- Closes the back of a robot's elbow over four motors and their plugs. It comes off for service.
- Datum: the forearm's roll axis, in the plane of the elbow housing's rim. Positions are across/up, in mm; depth runs backward.
- The housing meets the cover at this rim and along a side wall at −34 across. Each joint has a 2 mm gap for a soft gasket.
- Four M5 bosses rise 2 mm from the rim, at 134/58, 148/−84, 148/−160 and 40/59.
- Three motors reach 104 mm back, near the axis. A fourth lies across, 125 mm back and 150 below the axis; it measures 104 over its corners and ends at 124 across.
- A 38.1 mm hose guide enters along the roll axis and is bonded to the cover.
- Wiped and rinsed; no load but a hand.
- 400 a year.

The motors stand at two angles, so a close cover is an uneven shape. Bent sheet would need welds along slanted edges. A sand casting in aluminium A356 takes the shape in one piece, and its pattern cost suits 400 a year.

Seven flat facets wrap the motors with a 4 mm wall. Edges are rounded to 9 mm outside, so a cloth runs over them.

Of the two open edges, only the front rim is milled. The side edge stays as cast, and its gasket takes up the unevenness. The four screw places land metal on metal on the bosses, so the screws can't crush the gasket. Their heads sit in open scoops over 10 mm of metal, which a tool reaches from behind.

The hose guide passes a slanted facet through a 38.5 mm hole. The slant lengthens the bond to about 7.5 mm, more than a square wall of 4 mm would give.

CAD program (build123d, mm):

```python
"""Rear cover. X runs forward along the roll axis, with the housing's rim at x = 125; y is across and z is up."""

import math
from collections import namedtuple
from functools import cache
from build123d import *

Cut = namedtuple("Cut", "kind size top bottom at raw lead", defaults=([(0, 0)], 0, 0))


def ring(circle, count, start=0.0, centre=(0, 0)):
    """Evenly spaced places on a bolt circle."""
    turns = [math.radians(start + 360 * k / count) for k in range(count)]
    return [(centre[0] + circle / 2 * math.cos(t), centre[1] + circle / 2 * math.sin(t)) for t in turns]


def polar(radius, angle):
    return ring(2 * radius, 1, angle)[0]


def rectangle(x0, x1, y0, y1, radius=0):
    return [(x0, y0, radius), (x1, y0, radius), (x1, y1, radius), (x0, y1, radius)]


PITCH = {3: 0.5, 4: 0.7, 5: 0.8, 6: 1, 8: 1.25, 10: 1.5, 12: 1.75, 16: 2}
CLEAR = {3: 3.4, 4: 4.5, 5: 5.5, 6: 6.6, 8: 9, 10: 11, 12: 13.5, 16: 17.5}
PLUG_PITCH = 1
DRILL_POINT, JIG_POINT = 140, 118
GASKET_GAP = 2
MOTOR_3_FACE = -36
COVER_RIM = 125
COVER_WALL = 4
COVER_FACETS = [
    ((123, 140, 64), (123, 140, -192), (92, 151, -70)),
    ((106, 148, 40), (78, 152, -180), (-24, 133, 38)),
    ((123, 0, 64), (123, 140, 64), (-24, 138, 39)),
    ((-23, 138, 39), (-61, 138, -162), (-64, -36, -162)),
    ((-61, 138, -162), (-9, 138, -211), (-9, -36, -211)),
    ((-9, 138, -211), (123, 138, -192), (123, -36, -192)),
    ((-26, 100, 38), (85, 22, 58), (-45, -36, -115)),
]
COVER_SCREWS = [(134, 58), (148, -84), (148, -160), (40, 59)]
COVER_SCREW_SEAT, FLUTE_RADIUS, FLUTE_REACH, FLUTE_ANGLES = 113, 16, 6, (45, 0, 0, 90)
AXES = {"X": Vector(1, 0, 0), "Y": Vector(0, 1, 0), "Z": Vector(0, 0, 1)}


def facing(side):
    return AXES[side[1]] * (1 if side[0] == "+" else -1)


def point_on(side, level, at):
    """The point at that level along the side's axis; "at" gives the other two coordinates."""
    point = list(at[:2])
    point.insert("XYZ".index(side[1]), level)
    return Vector(*point)


def seat_plane(side, level, at=(0, 0)):
    return Plane(origin=point_on(side, level, at), x_dir=AXES["Y" if side[1] == "X" else "X"], z_dir=facing(side))


def outline(corners, side="+Z", level=0):
    """A face through corners (u, v) or (u, v, radius), square to the side's axis."""
    face = Face(Wire.make_polygon([point_on(side, level, c) for c in corners]))
    for c in corners:
        if len(c) > 2 and c[2]:
            face = face.fillet_2d(c[2], [face.vertices().sort_by_distance(point_on(side, level, c))[0]])
    return face if face.normal_at().dot(facing(side)) > 0 else -face


def revolved(corners, axis="Z", at=(0, 0)):
    """A body of revolution from corners (radius, level) or (radius, level, fillet)."""
    with BuildPart() as part:
        revolve(outline(corners, "-Y"), Axis.Z)
    return part.part.solid().transform_shape(seat_plane("+" + axis, 0, at).reverse_transform)


def rod(diameter, start, end, axis="Z", at=(0, 0)):
    return Solid.make_cylinder(diameter / 2, abs(end - start), seat_plane("+" + axis, min(start, end), at))


def prism(corners, side, start, end, draft=0, edge=0):
    """An outline extruded toward the side, with draft and a rounded far edge."""
    with BuildPart() as part:
        extrude(outline(corners, side, start), abs(end - start), taper=draft)
        if edge:
            fillet(part.faces().sort_by(Axis((0, 0, 0), facing(side)))[-1].edges(), edge)
    return part.part.solid()


def thread_pitch(cut):
    return PLUG_PITCH if cut.kind == "port" else PITCH[cut.size]


def pilot_hole(cut):
    """Diameter and depth of the drill for a drilled, tapped or reamed hole."""
    depth = abs(cut.bottom - cut.top)
    if cut.kind in ("tap", "port"):
        return round(cut.size - thread_pitch(cut) + 0.01, 1), depth + 2.5 * thread_pitch(cut)
    return (cut.size - 0.2, depth + 1) if cut.kind == "ream" else (cut.size, depth)


def pad_radius(size):
    return 11 if min(size) > 34 else 5.5


@cache
def cutter(kind, size, depth, raw, lead):
    """What a feature takes away, from z = 0 downward."""
    if kind == "face":
        return Solid.make_box(3000, 3000, 60, Plane((-1500, -1500, -depth)))
    if kind == "pad":
        return prism(rectangle(-size[0] / 2, size[0] / 2, -size[1] / 2, size[1] / 2, pad_radius(size)), "-Z", 0, -depth)
    if kind == "slot":
        width, length, angle = size
        with BuildSketch() as slot:
            SlotOverall(length, width, rotation=angle)
        return Solid.extrude(slot.sketch.face(), (0, 0, -depth))
    r = size / 2
    if kind == "spigot":
        return revolved([(r - lead, 0), (r, -lead), (r, -depth), (raw / 2, -depth), (raw / 2, 0)])
    if kind in ("bore", "sink"):
        return revolved([(0, 0), *([(r + lead, 0), (r, -lead)] if lead else [(r, 0)]), (r, -depth), (0, -depth)])
    drill, deep = pilot_hole(Cut(kind, size, 0, depth))
    point = drill / 2 / math.tan(math.radians((JIG_POINT if kind == "blind" else DRILL_POINT) / 2))
    return revolved([(0, 0), (r, 0), (r, -depth), *([(drill / 2, -depth), (drill / 2, -deep)] if deep > depth else []), (0, -deep - point)])


def machining(sides, turn=(0, 0, 0)):
    """All that the machined features of a piece take away; those that are cut on the angle plate are turned."""
    return [Rot(*turn) * seat_plane(side, cut.top, at).location * cutter(cut.kind, cut.size, abs(cut.bottom - cut.top), cut.raw, cut.lead) for side, cuts in sides.items() for cut in cuts for at in cut.at]


SIDE_WALL = MOTOR_3_FACE + 2
COVER_FRONT, COVER_SIDE = COVER_RIM - GASKET_GAP, SIDE_WALL + GASKET_GAP
REAR_COVER_CUTS = {"+X": [Cut("face", 0, COVER_FRONT + 2, COVER_FRONT), Cut("sink", 38.5, 88, 8), Cut("drill", CLEAR[5], COVER_FRONT, COVER_SCREW_SEAT - 1, COVER_SCREWS)]}


def faceted(inset, edge):
    """The body inside the cover's facets, running on past its two open sides."""
    middle = Vector(60, 60, -70)
    with BuildPart() as body:
        with Locations((10, 65, -70)):
            Box(260, 230, 330)
        for a, b, c in (map(Vector, points) for points in COVER_FACETS):
            inward = (b - a).cross(c - a).normalized()
            inward *= math.copysign(1, inward.dot(middle - a))
            split(bisect_by=Plane(origin=a + inward * inset, z_dir=inward))
        open_edges = body.faces().sort_by(Axis.X)[-1].edges() + body.faces().sort_by(Axis.Y)[0].edges()
        fillet([e for e in body.edges() if e not in open_edges], edge)
    return body.part


def screw_flutes(radius, end):
    """The scoops that lead to the cover's screws, open to the outside."""
    flutes = []
    for at, angle in zip(COVER_SCREWS, FLUTE_ANGLES):
        with BuildSketch(seat_plane("+X", -80, at)) as slot:
            SlotCenterPoint(polar(25, angle), polar(FLUTE_RADIUS - FLUTE_REACH, angle), 2 * radius)
        flutes.append(Solid.extrude(slot.sketch.face(), (end + 80, 0, 0)))
    return flutes


@cache
def rear_cover_skin():
    with BuildPart() as skin:
        add(faceted(0, 9))
        split(bisect_by=Plane.YZ.offset(COVER_FRONT + 2), keep=Keep.BOTTOM)
        split(bisect_by=Plane.ZX.offset(COVER_SIDE))
        add([rod(16, COVER_SCREW_SEAT, COVER_FRONT + 2, "X", at) for at in COVER_SCREWS])
        add(screw_flutes(FLUTE_RADIUS, COVER_SCREW_SEAT), mode=Mode.SUBTRACT)
    return skin.part


@cache
def rear_cover_room():
    with BuildPart() as room:
        add(faceted(COVER_WALL, 9 - COVER_WALL))
        add(screw_flutes(FLUTE_RADIUS + COVER_WALL, 150), mode=Mode.SUBTRACT)
        add(rod(32, 0, 90, "X"))
    return room.part


with BuildPart() as cover:
    add(rear_cover_skin())
    add(rear_cover_room(), mode=Mode.SUBTRACT)
    add(machining(REAR_COVER_CUTS), mode=Mode.SUBTRACT)

result = cover.part
```
